- The last gear of a floor robot's wheel drive. It turns the wheel's axle.
- Number needed: 200,000 a year.
- Datum: the axle's axis, and the outside of the gear case's floor; distances outward in mm.
- Driven by a 12-tooth pinion, module 0.7, 20 degrees, profile shift +0.3, at 15.05 centre distance, from 10.7 to 16.1. Reduction 31:12.
- The pinion's own large wheel, from 8.1 to 10.7, comes within 4.7 of the axle's axis.
- The case floor's inner face is at 1.8.
- The outer bearing's boss, 11 across, comes inward to 13.4.
- Axle: steel, 5 across, knurled from 3 to 12.5.
- Torque 0.15 N m running, 0.55 peak, at 87 rpm.
- Closed case, little grease, must run quietly.

At the peak, the teeth carry 0.55 / 0.01085 = 51 N. Acetal takes that on a 5 mm face at about 48 MPa, runs quietly with little grease, and can be moulded complete with its teeth. The 31 teeth have a shift of -0.3 to match the pinion, which keeps the centre distance standard. At sharp roots acetal cracks under repeated load, so both corners of every tooth gap have a radius of 0.2. The gap's floor is 0.88 wide, which leaves 0.5 flat between them, and the pinion's tips pass over it with 0.18 to spare.

A 5 mm bore in a 5 mm gear would be a poor grip, so a hub runs 9.1 inward, to 0.2 from the case floor. It is 8.4 across because the neighbouring wheel passes 4.7 from the axis; that leaves 0.5.

The outer face has a recess 14 across and 2.9 deep. The bearing's boss enters it with 0.2 to spare, so the bearing lies mostly within the width of the teeth.

The bore tapers from both ends to about 4.9 in the middle. Two core pins form it, and the axle's knurl bites there.

The model, in CadQuery:

```python
"""Axle gear. z points outward; z = 0 is the inner face of the teeth, 11.1 from the outside of the case's floor."""

from math import acos, cos, degrees, hypot, pi, radians, sin, tan
import cadquery as cq

FINE, SEAT = 0.6, 0.55  # degrees of draft: on walls and ribs, and in seats that grip
AXLE_TEETH = 31
LAST_MODULE = 0.7
AXLE_D = 5


def polar(r, angle):
    return r * cos(radians(angle)), r * sin(radians(angle))


def teeth(count, module, shift):
    """Involute spur teeth, 20 degrees, 0.1 of backlash a pair; one tooth lies on +x."""
    pitch = count * module / 2
    base, root, tip = pitch * cos(radians(20)), pitch - module * (1.25 - shift), pitch + module * (1 + shift)
    involute = lambda r: degrees(tan(acos(base / r)) - acos(base / r))
    thickness = module * (pi / 2 + 2 * shift * tan(radians(20))) - 0.05
    half = lambda r: degrees(thickness / 2 / pitch) + involute(pitch) - involute(r)
    foot = max(base, root)
    flank = (foot, 0.6 * foot + 0.4 * tip, tip)
    outline = cq.Workplane("XY").moveTo(*polar(root, -half(foot)))
    for angle in (360 * k / count for k in range(count)):
        rise, fall = ([polar(r, angle + side * half(r)) for r in flank] for side in (-1, 1))
        if angle > 0:
            outline = outline.lineTo(*polar(root, angle - half(foot)))
        if root < foot:
            outline = outline.lineTo(*rise[0])
        outline = outline.threePointArc(rise[1], rise[2]).lineTo(*fall[2]).threePointArc(fall[1], fall[0])
        if root < foot:
            outline = outline.lineTo(*polar(root, angle + half(foot)))
    return outline.close()


def make_axle_gear():
    gear = (
        teeth(AXLE_TEETH, LAST_MODULE, -0.3)
        .extrude(5)
        .edges("|Z")
        .filter(lambda e: hypot(e.Center().x, e.Center().y) < 10)
        .fillet(0.2)  # the roots: acetal cracks at sharp corners
    )
    recess = cq.Workplane("XY", origin=(0, 0, 2.1)).circle(14 / 2).extrude(5 - 2.1)
    hub = (
        cq.Workplane("XZ")
        .polyline([(0, 0), (8.4 / 2, 0), (8.4 / 2 - 9.1 * tan(radians(FINE)), -9.1), (0, -9.1)])
        .close()
        .revolve(360, (0, 0, 0), (0, 1, 0))
    )
    mouth = (AXLE_D + 0.02) / 2
    waist = mouth - (9.1 - 3.5) * tan(radians(SEAT))
    bore = (
        cq.Workplane("XZ")
        .polyline([(0, -9.1), (mouth, -9.1), (waist, -3.5), (mouth, 2.1), (0, 2.1)])
        .close()
        .revolve(360, (0, 0, 0), (0, 1, 0))
    )
    return gear.cut(recess).union(hub).cut(bore)


result = make_axle_gear()
```
